- Job: close the front of a toy rover's body and carry its "face", a camera head with two eyes, high above the roof.
- Measure from the centre line and the floor.
- Behind it stand two side walls, 2.5 mm thick, centred 14.25 mm either side, from 6.5 to 46.5 mm high. Each has two tabs, 10 mm tall, 2.5 mm thick and 2.5 mm long, centred at heights 20 and 40 mm.
- The front wheels begin 0.5 mm behind the plate, with inner faces 29 mm from the centre line.
- Room: up to 130 mm high, at least 4 mm off the floor.
- Children pick the rover up by the middle of the head. It weighs up to 160 g, centred 48 mm behind the plate; allow three times that.
- Put together by children, without glue, then painted with poster paint.
- 50,000 a year.

Lifting by the head bends this piece: 3 x 0.16 kg x 9.81 x 48 mm = 226 N mm. A single flat plate from box to head has no joint to work loose there, so I cut it by laser from 2.5 mm plywood.

The neck is 16 mm wide. Its section modulus is 16 x 2.5²/6 = 16.7 mm³, so it sees about 14 MPa. Plywood carries roughly twice that along its face grain; a lift test must confirm it. Across that grain it carries far less, so the plate must be cut with the face grain running up the neck.

Below the neck the plate widens to 40 mm, with R13 shoulders at 75 mm height. That leaves 4.4 mm of wood outside each slot.

The four slots are 9.8 mm long for 10 mm tabs, so they grip at the ends. The lift pulls the upper two tabs with 226/33.5 = 6.7 N, held by friction alone, so the test must cover them too. The slots' 2.7 mm width lets thicker sheet in.

The head is 67 x 20.5 mm with bowed ends and two 10.5 mm eye holes, 42 mm apart. Its top is at 116 mm and the plate's foot at 5.5 mm, both within the room given.

CAD program (CadQuery, mm):

```python
"""Mast plate, lying on its back: y is the height above the floor."""

import cadquery as cq

PLY = 2.5
BOX_HALF = 13  # inner face of a side wall
WALL_X = BOX_HALF + PLY / 2
TAB = 10
TAB_PRESS = 0.2  # a slot is so much shorter than its tab: twice what the laser strays in this sheet
SLOT_WIDTH = PLY + 0.2  # the sheet's thickness varies, so a tab grips by its cut edges only
FRONT_TABS = (20, 40)  # heights
PLATE_WIDTH, PLATE_BOTTOM, PLATE_CORNER = 40, 5.5, 5
SHOULDER_Z, SHOULDER_R = 75, 13
NECK_WIDTH = 16
HEAD_Z, HEAD_WIDTH, HEAD_HEIGHT, HEAD_BOW = 105.5, 67, 20.5, 5
EYE_D, EYE_PITCH = 10.5, 42


def slot_places(places):
    return [(side * WALL_X, place) for side in (-1, 1) for place in places]


body = (
    cq.Workplane("XY")
    .box(PLATE_WIDTH, SHOULDER_Z - PLATE_BOTTOM, PLY, centered=(True, False, False))
    .translate((0, PLATE_BOTTOM, 0))
    .edges("|Z and >Y")
    .fillet(SHOULDER_R)
    .edges("|Z and <Y")
    .fillet(PLATE_CORNER)
)

neck = (
    cq.Workplane("XY")
    .box(NECK_WIDTH, HEAD_Z - SHOULDER_Z + SHOULDER_R, PLY, centered=(True, False, False))
    .translate((0, SHOULDER_Z - SHOULDER_R, 0))
)

corner, top, bottom = HEAD_WIDTH / 2 - HEAD_BOW, HEAD_Z + HEAD_HEIGHT / 2, HEAD_Z - HEAD_HEIGHT / 2
head = (
    cq.Workplane("XY")
    .moveTo(-corner, bottom)
    .lineTo(corner, bottom)
    .threePointArc((HEAD_WIDTH / 2, HEAD_Z), (corner, top))
    .lineTo(-corner, top)
    .threePointArc((-HEAD_WIDTH / 2, HEAD_Z), (-corner, bottom))
    .close()
    .extrude(PLY)
)

eyes = (
    cq.Workplane("XY")
    .pushPoints([(-EYE_PITCH / 2, HEAD_Z), (EYE_PITCH / 2, HEAD_Z)])
    .circle(EYE_D / 2)
    .extrude(PLY)
)

slots = (
    cq.Workplane("XY")
    .pushPoints(slot_places(FRONT_TABS))
    .rect(SLOT_WIDTH, TAB - TAB_PRESS)
    .extrude(PLY)
)

result = body.union(neck).union(head).cut(eyes).cut(slots)
```
